- Passes torque between two larger spur gears in a robot's wrist, and turns freely on a fixed pin.
- The pin is 20 mm across. From the case floor as datum, the underside of its head is at 21.3 mm.
- A drawn-cup needle bearing, 20 x 26 x 16, runs on the pin.
- Neighbours on opposite sides: 42 teeth at 66 mm and 36 teeth at 60 mm, module 2, 20 degrees, faces 7 to 21 mm. Backlash 0.08 mm in each mesh.
- Near the floor, the recess round the pin is 44 mm across.
- Each mesh carries up to 740 N, so the pin sees about 1.5 kN. Speed up to 5,270 rpm, both ways.
- Grease lubricated.
- One per robot, 1,000 robots a year.

Both centre distances give the same answer: 24 teeth, 52 mm across the tips. Each tooth is loaded on one flank by one neighbour and on the other flank by the next, so it bends both ways every turn. At 740 N the root stress is about 78 MPa, low for case-hardened 16MnCr5.

The needle bearing is 16 mm long but the teeth only 14. A hub 36 mm across carries the body down towards the floor, to a total of 20.7 mm, so the whole cup is held and the gear can't rock. Between floor and pin head that leaves 0.6 mm of end play.

The 26 mm bore takes the cup as a press fit, with 8.5 mm of metal left under the teeth. There is no keyway. It is hobbed, hardened and ground on the flanks.

The part in build123d (millimetres):

```python
"""Idler gear. The case floor lies at z = 65, and z runs from it towards the pin's head."""

import math
from collections import namedtuple
from build123d import *

ACROSS = Plane(origin=(0, 0, 0), x_dir=(0, 0, 1), z_dir=(1, 0, 0)).location  # swaps x and z
HERE = Location()
Round = namedtuple("Round", "outside inside", defaults=[()])  # rows (d, z0, z1), or (d0, d1, z0, z1) for a cone
LEAD_IN = 0.5


def up(z):
    return Pos(0, 0, z)


def polar(r, angle):
    return r * math.cos(math.radians(angle)), r * math.sin(math.radians(angle))


def block(x0, x1, y0, y1, z0, z1, at=HERE, mode=Mode.ADD):
    with Locations(at * Pos((x0 + x1) / 2, (y0 + y1) / 2, (z0 + z1) / 2)):
        Box(x1 - x0, y1 - y0, z1 - z0, mode=mode)


def slab(sketch, z0, z1, at=HERE, mode=Mode.ADD):
    extrude(at * up(z0) * sketch, z1 - z0, dir=at.z_axis.direction, mode=mode)


def figure(points):
    """A polygon; a third number rounds that corner."""
    with BuildSketch() as outline:
        with BuildLine():
            Polyline(*[p[:2] for p in points], close=True)
        make_face()
        for x, y, r in [p for p in points if len(p) == 3]:
            fillet(outline.vertices().sort_by_distance((x, y, 0))[0], r)
    return outline.sketch


def spun(points, at=HERE, mode=Mode.ADD):
    """Revolves a half section (r, z)."""
    revolve(at * Plane.XZ.location * figure(points), at.z_axis, mode=mode)


def contour(rows, side):
    """Points (d, z) along turned steps, outside (1) or inside (-1), with a lead-in at each proud edge."""
    rows = [row if len(row) == 4 else (row[0], *row) for row in rows]
    points = []
    for k, (d0, d1, z0, z1) in enumerate(rows):
        plain = d0 == d1 > 0 and z1 - z0 > 2 * LEAD_IN
        first = plain and (k == 0 or side * (d0 - rows[k - 1][1]) > 3.5)
        last = plain and (k == len(rows) - 1 or side * (d1 - rows[k + 1][0]) > 3.5)
        points += [(d0 - side * 2 * LEAD_IN, z0), (d0, z0 + LEAD_IN)] if first else [(d0, z0)]
        points += [(d1, z1 - LEAD_IN), (d1 - side * 2 * LEAD_IN, z1)] if last else [(d1, z1)]
    return list(dict.fromkeys(points))


def turned(shape, at=HERE):
    outside = contour(shape.outside, 1)
    inside = contour(shape.inside, -1) or [(0, outside[0][1]), (0, outside[-1][1])]
    spun([(d / 2, z) for d, z in outside + inside[::-1]], at)


def drill(bores):
    tools = [Solid.make_cone(0, b.d / 2, b.d / 2).moved(b.at * up(-b.d / 2)) if b.kind == "sink" else Solid.make_cylinder(b.d / 2, b.depth).moved(b.at * up(-b.depth)) for b in bores]
    tools += [Solid.make_cone(0, b.d / 2, 0.3 * b.d).moved(b.at * up(-b.depth - 0.3 * b.d)) for b in bores if b.kind == "recess"]
    if tools:
        add(tools, mode=Mode.SUBTRACT)


def key_shape(key, d, z, mode=Mode.SUBTRACT):
    """A round-ended key, or its seat, on the +x side of a shaft."""
    with BuildSketch() as outline:
        SlotOverall(key.length, key.width)
    slab(outline.sketch, d / 2 - key.sunk, d / 2 - key.sunk + key.height, up(z) * ACROSS, mode)


def keyway_reach(key, d):
    return d / 2 + key.height - key.sunk + 0.3


def keyway(key, d, z0, z1):
    block(0, keyway_reach(key, d), -key.width / 2, key.width / 2, z0, z1, mode=Mode.SUBTRACT)


Gear = namedtuple("Gear", "module teeth z0 z1 blank key", defaults=[None])
BACKLASH = 0.02  # of the module, off each gear's teeth: the flanks are ground after hardening, to ISO 1328 grade 5


def tooth_ring(module, teeth):
    """What the hob takes from a blank: all that lies outside 20 degree involute teeth."""
    pitch = module * teeth / 2
    base, root, tip = pitch * math.cos(math.radians(20)), pitch - 1.25 * module, pitch + 1.1 * module

    def involute(r):
        angle = math.acos(min(base / r, 1))
        return math.tan(angle) - angle

    def flank(r, k, side):
        half = (math.pi / 2 - BACKLASH) / teeth + involute(pitch) - involute(r) + 0.12 * max(base - r, 0) / r
        return polar(r, 360 * k / teeth + side * math.degrees(half))

    start = max(base, root)
    with BuildSketch() as ring:
        Circle(tip + module)
        with BuildLine():
            for k in range(teeth):
                for side in (-1, 1):
                    ThreePointArc(*[flank(r, k, side) for r in (start, (start + tip) / 2, tip)])
                    if root < start:
                        Line(flank(root, k, side), flank(start, k, side))
                Line(flank(tip, k, -1), flank(tip, k, 1))
                Line(flank(root, k, 1), flank(root, k + 1, -1))
        make_face(mode=Mode.SUBTRACT)
    return ring.sketch


IDLER_GEAR = Gear(2, 24, 72, 86, Round([(36, 65.3, 72), (52, 72, 86)], [(26, 65.3, 86)]))
gear = IDLER_GEAR
holes = ()
keyseats = ()

with BuildPart() as piece:
    turned(gear.blank)
    if gear.key:
        keyway(gear.key, min(row[0] for row in gear.blank.inside), gear.blank.outside[0][1], gear.blank.outside[-1][2])
    for seat in keyseats:
        key_shape(*seat)
    drill(holes)
    slab(tooth_ring(gear.module, gear.teeth), gear.z0, gear.z1, mode=Mode.SUBTRACT)

result = piece.part
```
